An exoskeleton carries its low-voltage electronics behind the wearer's back, in a case that also keeps the surrounding plates square.

Datum: centre of the back board's rear face, X right, Y up, Z rearward.

- Back board in front: M4 at (±155, ±66); two windows, 84 mm wide and 104 mm high, centred at (±98, 0)
- Plates above and below, at Y ±75: M4 at X ±155, Z 20 and 52; the lower one has two windows, 120 × 44 mm, centred at X ±68, Z 36
- Side room to X ±200; with a 2.5 mm lid, no deeper than 75 mm
- Lid: M3 at (±155, ±66); two fingers on it reach in to Z 36, onto the battery
- Circuit board 96 × 64 mm, M3 holes 86 × 54 mm apart, centred at (−60, 0)
- Battery 105 × 24 × 34 mm, centred at (70, −30), held against shaking
- On the right side: a snap-in switch for a 19.3 × 13 mm hole in a 2 mm panel, and an 8 mm charging socket
- Leads leave at both sides, and upward through 24 mm holes at X −70 and −20, Z 36
- Indoors; two a year

At two a year the case is printed in PA12 powder in one piece, 330 × 150 × 72 mm, with the lid side open for wiring.

The front, top and bottom are backed by the plates, except over their windows, and 2 mm is enough there. Over the largest window, 84 × 104 mm, the weight of the 175 g battery bends the front wall by only 0.15 × 1.7 N × 84² / (1700 MPa × 2³) = 0.13 mm. The free side walls are 4 mm. On the right one the wall is thinned to 2 mm round the switch, so its snaps can catch.

The fixings of plates and lid fall near the four corners. There the cavity steps in and leaves solid blocks, which take threaded inserts from front, rear, top and bottom, and tie the plates together through the case. A powder print may be off by 0.3 %, which is 0.9 mm over the 310 mm between the fixings, or nearly 0.5 mm at each end. M4 screws in round 4.5 mm holes have only 0.25 mm to either side, so the plates' designer is asked for slots at these fixings, 4.5 mm wide and 5.5 mm long in X, which give 0.75 mm. Across the slots 0.25 mm is enough, as the 132 mm between the front fixings in Y may be off by only 0.2 mm at each end. Round 5.5 mm holes would be wider than the inserts' 5 mm bores, and a tightened screw could draw its insert out into the plate; the sides of a slot hold it back.

Inside, four posts hold the circuit board 7 mm off the front wall, clear of its solder joints. A tray 20 mm deep, with 0.3 mm of play all round, keeps the battery from sliding, and the lid's fingers keep it in the tray. Rounded ports, 40 by 18 mm, pass the leads at each side.

The model, in FreeCAD:

```python
"""Electronics case."""

import math
import FreeCAD as App
import Part
from FreeCAD import Vector

INSERT = {3: 6, 4: 8, 5: 10}
BACK_R = 75
CASE_HALF = 165
CASE_DEEP = 72
CASE_POSTS = [(x, y) for x in (-155, 155) for y in (-66, 66)]
CASE_TIES, CASE_PORT, CASE_VENTS = (20, 52), (-10, 30), (-70, -20)
SWITCH_AT, SWITCH_HOLE, SWITCH_PANEL = (35, 52), (19.3, 13), 2  # for a 21 x 15 rocker
JACK_AT, JACK_THREAD, CASE_SIDE = (-42, 52), 8, 4  # charging socket of the 12 V pack
PCB_AT = (-60, 0)
PCB_SEAT = 9
PCB_HOLES = [(x, y) for x in (-43, 43) for y in (-27, 27)]
LOGIC_PACK, LOGIC_PACK_AT = (105, 24, 34), (70, -30)

ALONG_Z = App.Placement()
ALONG_Y = App.Placement(Vector(0, 0, 0), App.Rotation(Vector(1, 0, 0), 90))  # sketch (x, z), extruded toward -Y
ALONG_X = App.Placement(Vector(0, 0, 0), App.Rotation(Vector(1, 1, 1), 120))  # sketch (y, z), extruded toward +X


def outline(corners):
    """A face through corners (x, y) or (x, y, radius)."""
    points, runs, edges = [Vector(c[0], c[1], 0) for c in corners], [], []
    for k, c in enumerate(corners):
        p, r = points[k], c[2] if len(c) > 2 else 0
        a, b = (points[k - 1] - p).normalize(), (points[(k + 1) % len(points)] - p).normalize()
        half = a.getAngle(b) / 2
        runs.append((p + a * (r / math.tan(half)), p + (a + b).normalize() * (r / math.sin(half) - r), p + b * (r / math.tan(half))))
    for run, following in zip(runs, runs[1:] + runs[:1]):
        if (run[0] - run[2]).Length > 1e-6:
            edges.append(Part.Arc(*run).toShape())
        if (run[2] - following[0]).Length > 1e-6:
            edges.append(Part.LineSegment(run[2], following[0]).toShape())
    return Part.Face(Part.Wire(edges))


def mirrored(half):
    """Corners of an outline that is symmetric about Y, from those with x > 0."""
    return [*half, *((-c[0], *c[1:]) for c in reversed(half))]


def oblong(x0, x1, y0, y1, r=0):
    return outline([(x0, y0, r), (x1, y0, r), (x1, y1, r), (x0, y1, r)])


def pad(at, width, height, r=0):
    return oblong(at[0] - width / 2, at[0] + width / 2, at[1] - height / 2, at[1] + height / 2, r)


def slab(face, z0, z1, plane=ALONG_Z):
    solid = face.translated(Vector(0, 0, z0)).extrude(Vector(0, 0, z1 - z0))
    return solid.transformed(plane.toMatrix())


def cylinders(points, d, z0, z1, plane=ALONG_Z):
    return [
        Part.makeCylinder(d / 2, abs(z1 - z0), Vector(x, y, min(z0, z1))).transformed(plane.toMatrix())
        for x, y in points
    ]


def insert_holes(points, d, face, way=-1, plane=ALONG_Z):
    return cylinders(points, d + 1, face, face + way * (INSERT[d] + 2.5), plane)


def make_electronics_case():
    """Behind the back board, between deck and floor: X to the wearer's right, Z rearward."""
    post = CASE_POSTS[-1][0]
    case = slab(pad((0, 0), 2 * CASE_HALF, 2 * BACK_R, 4), 0, CASE_DEEP)
    half = [(post - 8, 2 - BACK_R), (post - 8, -58, 3), (CASE_HALF - CASE_SIDE, -58), (CASE_HALF - CASE_SIDE, 58), (post - 8, 58, 3), (post - 8, BACK_R - 2)]
    case = case.cut(slab(outline(mirrored(half)), 2, CASE_DEEP))
    case = case.fuse(slab(pad(LOGIC_PACK_AT, LOGIC_PACK[0] + 4.6, LOGIC_PACK[1] + 4.6, 2), 0, 22)).removeSplitter()
    case = case.cut(slab(pad(LOGIC_PACK_AT, LOGIC_PACK[0] + 0.6, LOGIC_PACK[1] + 0.6), 2, 22))
    seats = [(PCB_AT[0] + x, PCB_AT[1] + y) for x, y in PCB_HOLES]
    case = case.fuse(cylinders(seats, 7.5, 0, PCB_SEAT)).removeSplitter()

    case = case.cut(cylinders(seats, 4, 1, PCB_SEAT))
    case = case.cut(insert_holes(CASE_POSTS, 4, 0, 1))
    case = case.cut(insert_holes(CASE_POSTS, 3, CASE_DEEP))
    for way in (-1, 1):
        case = case.cut(insert_holes([(s * post, z) for z in CASE_TIES for s in (-1, 1)], 4, way * BACK_R, -way, ALONG_Y))
    case = case.cut(cylinders([(x, CASE_DEEP / 2) for x in CASE_VENTS], 24, -BACK_R, -BACK_R + 3, ALONG_Y))
    for x in (-CASE_HALF, CASE_HALF - CASE_SIDE):
        case = case.cut(slab(pad(CASE_PORT, 40, 18, 8), x, x + CASE_SIDE, ALONG_X))
    case = case.cut(slab(pad(SWITCH_AT, *SWITCH_HOLE), CASE_HALF - CASE_SIDE, CASE_HALF, ALONG_X))
    case = case.cut(slab(pad(SWITCH_AT, 26, 18, 2), CASE_HALF - CASE_SIDE, CASE_HALF - SWITCH_PANEL, ALONG_X))
    case = case.cut(cylinders([JACK_AT], JACK_THREAD + 0.3, CASE_HALF - CASE_SIDE, CASE_HALF, ALONG_X))
    return case.removeSplitter()


result = make_electronics_case()
Part.show(result)
```
